We need a target for inductive limit switches. One machine has two, on different moving parts, so 40 a year.

Each goes on a flat steel plate with a tapped M10 hole, at least 12 mm thick. The switch is an M12 type that detects steel up to 4 mm away. Its sensing face looks straight at the plate from 52 mm off and passes over the target sideways. Aim for a 2 mm gap.

There is no load apart from vibration. The target must not shift if somebody knocks it, and dust will settle on it.

The target has to end 50 mm from the plate. I make a sleeve 40 mm long and let the 10 mm head of an M10 × 50 cap screw complete it, which leaves the 2 mm gap. The screw then has 10 mm of thread in the plate.

The sleeve is turned from S235 bar, 20 mm in diameter, with an 11 mm bore. The switch detects steel at its full distance. The wide, square end sits firmly on the plate, so a knock doesn't bend the screw as it would a bare one.

All edges have a 0.5 mm chamfer, and the part is blackened against rust.

CAD program (OpenSCAD, mm):

```openscad
// Peg.

$fn = 96;

CLEAR_10 = 11;
PEG_D = 20;
PEG_L = 40;
LEAD_IN = 0.5;

// A tube's profile of (radius, z), with a chamfer on each corner.
module broken(r_in, r_out, length, size = LEAD_IN) {
    polygon([
        [r_in + size, 0],
        [r_out - size, 0],
        [r_out, size],
        [r_out, length - size],
        [r_out - size, length],
        [r_in + size, length],
        [r_in, length - size],
        [r_in, size]
    ]);
}

module peg() {
    rotate_extrude()
        broken(CLEAR_10 / 2, PEG_D / 2, PEG_L);
}

peg();
```
